- Joins a drone's leg to its skid; 12,000 a year.
- Datum: the crossing of the two tubes' axes, which are square to each other.
- Leg: 20 mm tube whose end stands 14.6 mm from the datum, with a 4.2 mm cross hole 18 mm from that end.
- Skid: 20 mm tube that runs straight through, with a 4.2 mm cross hole 16 mm to one side of the datum.
- Both holes are square to both tubes and take M4 bolts.
- The skid's axis is 16 mm above the ground, and the joint itself should not touch down.
- The leg leans 19 degrees.
- Hard landing: 200 N up through the joint.
- Mud, fertiliser, sun.

Two tubes must meet at a right angle and pass 200 N without hanging it on a bolt. So the leg stands on the floor of its own socket, about 31 mm deep, and the M4 bolt only keeps it in. The skid runs through a 46 mm long barrel, which holds it straight, and its bolt sits 16 mm to one side, clear of the leg.

Both barrels are about 27 mm across, which leaves 3.4 mm of wall round the bores and 2.5 mm of air under the joint. A 30 mm collar stiffens the leg socket's mouth, where the leaning leg pries.

Glass-filled nylon is stiff enough, and moulding suits 12,000 a year. A slide cores each bore, and drilling to 20.2 mm then removes the draft, so that the tubes fit over their full length. A 14 mm passage joins the two bores.

The part in build123d (millimetres):

```python
"""Skid tee."""

import math
from functools import cache
from build123d import *

X, Y, Z = Vector(1, 0, 0), Vector(0, 1, 0), Vector(0, 0, 1)
CUT, ASIDE = Mode.SUBTRACT, Mode.PRIVATE


def slope(degrees):
    return math.tan(math.radians(degrees))


def hole(at, along, d, depth, **more):
    """A hole that is drilled in a jig, reamed where it has ream, and tapped where it has tap and tap_depth."""
    return dict(at=list(at), along=list(along), d=d, depth=depth, **more)


ARM_Z = 470
DRAFT = 1
BELLY_Z = -45
BORE = {d: n * IN / 64 for d, n in ((30, 76), (20, 51))}  # inch drills for the tubes' sockets
LEG_D = 20
LEG_L = 408
LEG_TOP = -10
SPLAY = 19
SOCKET_OUT = 13.5
LEG_BOLT = 18
FOAM_D = 32
LEG_REACH = (ARM_Z + BELLY_Z - FOAM_D / 2) / math.cos(math.radians(SPLAY))
TEE_FLOOR, TEE_H, TEE_HALF = LEG_REACH + LEG_TOP - LEG_L, 46, 23
TEE_BOLT = 16
TEE_HOLES = [hole((0, 0, TEE_H), -Z, BORE[LEG_D], TEE_H - TEE_FLOOR), hole((0, TEE_HALF, 0), -Y, BORE[LEG_D], 2 * TEE_HALF)]


def turned(profile, at=(0, 0, 0), along=Z, mode=Mode.ADD):
    """Revolves (radius, height) corners about an axis."""
    frame = Plane(tuple(at), z_dir=tuple(along))
    with BuildSketch(Plane(frame.origin, x_dir=frame.x_dir, z_dir=-frame.y_dir)) as section:
        Polygon(*profile, align=None)
    return revolve(section.sketch, Axis(frame.origin, frame.z_dir), mode=mode)


def peg(d, start, end, at=(0, 0, 0), along=Z, draft=0, mode=Mode.ADD):
    """A round of diameter d at start, which narrows toward end by the draft."""
    return turned([(0, start), (d / 2, start), (d / 2 - abs(end - start) * slope(draft), end), (0, end)], at, along, mode)


def drill(holes):
    tools = []
    for h in holes:
        r, depth = h.get("ream", h["d"]) / 2, h["depth"]
        mouth = [(h["tap"] / 2, -0.5), (h["tap"] / 2, h["tap_depth"]), (r, h["tap_depth"])] if "tap" in h else [(r, -0.5)]
        tools.append(turned([(0, -0.5), *mouth, (r, depth), (0, depth + r / slope(59))], h["at"], h["along"], ASIDE))
    if tools:
        add(tools, mode=CUT)


def socket_core(h, way=0, beyond=0, mode=CUT):
    """The drafted core, with its lead-in, of a socket that is drilled to size; a passage of diameter way goes on beyond it."""
    r, depth = h["d"] / 2, h["depth"]
    floor = r - 0.15 - depth * slope(0.6)
    cone = depth + (floor - way / 2) / slope(59)
    passage = [(way / 2 - beyond * slope(DRAFT), depth + beyond), (0, depth + beyond)] if way else []
    return turned([(0, 0), (r + 0.6, 0), (r - 0.15, 0.75), (floor, depth), (way / 2, cone), *passage], h["at"], h["along"], mode)


@cache
def make_skid_tee(blank=False):
    with BuildPart() as tee:
        peg(2 * SOCKET_OUT, -TEE_HALF, TEE_HALF, along=Y)
        turned([(0, 0), (12.5, 0), (SOCKET_OUT, 16), (SOCKET_OUT, TEE_H - 5), (15, TEE_H - 4), (15, TEE_H), (0, TEE_H)])
        socket_core(TEE_HOLES[0], 14, 9)
        socket_core(TEE_HOLES[1])
        for at in ((0, TEE_BOLT, 0), (0, 0, TEE_FLOOR + LEG_BOLT)):
            peg(4.2, -15, 15, at, X, mode=CUT)
        drill([] if blank else TEE_HOLES)
    return tee.part


result = make_skid_tee()
```
